All cables enter our robot's base through one panel. Design the panel; coordinates are from its centre, first up, then across to the left, seen from outside.

The casting has a recess of 146 × 124 mm with a window of 120 × 96 mm, a foam gasket, and M4 threads at (±64, ±54.5) and (0, ±54.5). The panel carries:
- a heavy-duty socket at (-36, 0): cut-out 35 × 82 mm, four M4×10 screws at 32 × 103 mm, flange 4.5 mm thick. Its screws stand over the casting, not over the window
- an M12×1 socket, screwed in, at (48, 0)
- a 3/8-inch video socket at (14, 0)
- a switch with a 10 mm bush at (38, 30), and a 12 mm push button at (38, -30)
- M4 earth screws inside at (4, -32) and (0, 24), and outside at (-65, -12)

People pull and kick the plugs. Indoors, with spills. 60 a year.

The heavy socket settles the thickness. Its screws go 10 - 4.5 = 5.5 mm into the panel and must not come out behind, where the casting is. A 6 mm plate holds them with half a millimetre to spare, and gives every M4 thread one and a half diameters.

I take 6061: stiff enough at 6 mm for a tug on a plug, and a laser cuts outline and openings in one go with no tooling. Small holes and threads follow in a drill jig, and the plate is anodised black. Anodising insulates, and would leave the three earth screws without a sure contact, so that a fault could make the plate live. So before the bath I have their threads plugged and a spot of 12 mm masked round each, on the side where its lug lies: inside for two, outside for the one at (-65, -12). Thread and spot stay bare metal.

It measures 144 × 122 mm, which leaves 1 mm all round in the recess, with 8 mm corners. Six plain holes at the rim let the screws squeeze the gasket evenly on both long sides. The M12 socket screws straight into the plate. Video socket, switch and button pass through plain holes 0.2 mm over size and have nuts of their own.

The part in CadQuery (millimetres):

```python
"""Connector plate."""

import cadquery as cq

BOTH = (-1, 1)
CLEAR = {2.5: 2.9, 3: 3.4, 4: 4.5, 5: 5.5, 6: 6.6, 8: 9, 10: 11, 12: 13.5}

PANEL_SIZE = (144, 122)
PANEL_T = 6
MAIN_AT, AUX_AT, VIDEO_AT = -36, 48, 14  # sockets along the plate
MAIN_CUTOUT = (35, 82)
MAIN_FIXING = (32, 103)
SOCKET_THREAD, VIDEO_THREAD, SELECTOR_THREAD = 12, 9.525, 10
SELECTOR_AT, BUTTON_AT, PLATE_EARTH, SCREEN_EARTH, STRAP_EARTH = (38, 30), (38, -30), (4, -32), (0, 24), (-65, -12)
PANEL_SCREWS = [(u, v) for u in (-64, 0, 64) for v in (-54.5, 54.5)]
MAIN_SCREWS = [(MAIN_AT + u * MAIN_FIXING[0] / 2, v * MAIN_FIXING[1] / 2) for u in BOTH for v in BOTH]


def pad(width, height, radius, at=(0, 0)):
    return (
        cq.Workplane("XY", origin=(*at, 0))
        .rect(width, height)
        .extrude(PANEL_T)
        .edges("|Z")
        .fillet(radius)
    )


plate = (
    pad(*PANEL_SIZE, 8)
    .cut(pad(*MAIN_CUTOUT, 2, at=(MAIN_AT, 0)))
    .faces(">Z")
    .workplane(origin=(0, 0, PANEL_T))
    .pushPoints([(VIDEO_AT, 0)])
    .hole(VIDEO_THREAD + 0.2)
    .pushPoints([SELECTOR_AT])
    .hole(SELECTOR_THREAD + 0.2)
    .pushPoints([BUTTON_AT])
    .hole(SOCKET_THREAD + 0.2)
    .pushPoints(PANEL_SCREWS)
    .hole(CLEAR[4])
    # Tapped holes, at the thread's nominal diameter
    .pushPoints(MAIN_SCREWS)
    .hole(4)
    .pushPoints([(AUX_AT, 0)])
    .hole(SOCKET_THREAD)
    # Earth, screens and strap stay bare: before anodising their threads are plugged, and a spot of 12 is masked round each mouth
    .pushPoints([PLATE_EARTH, SCREEN_EARTH, STRAP_EARTH])
    .hole(4)
)

result = plate
```
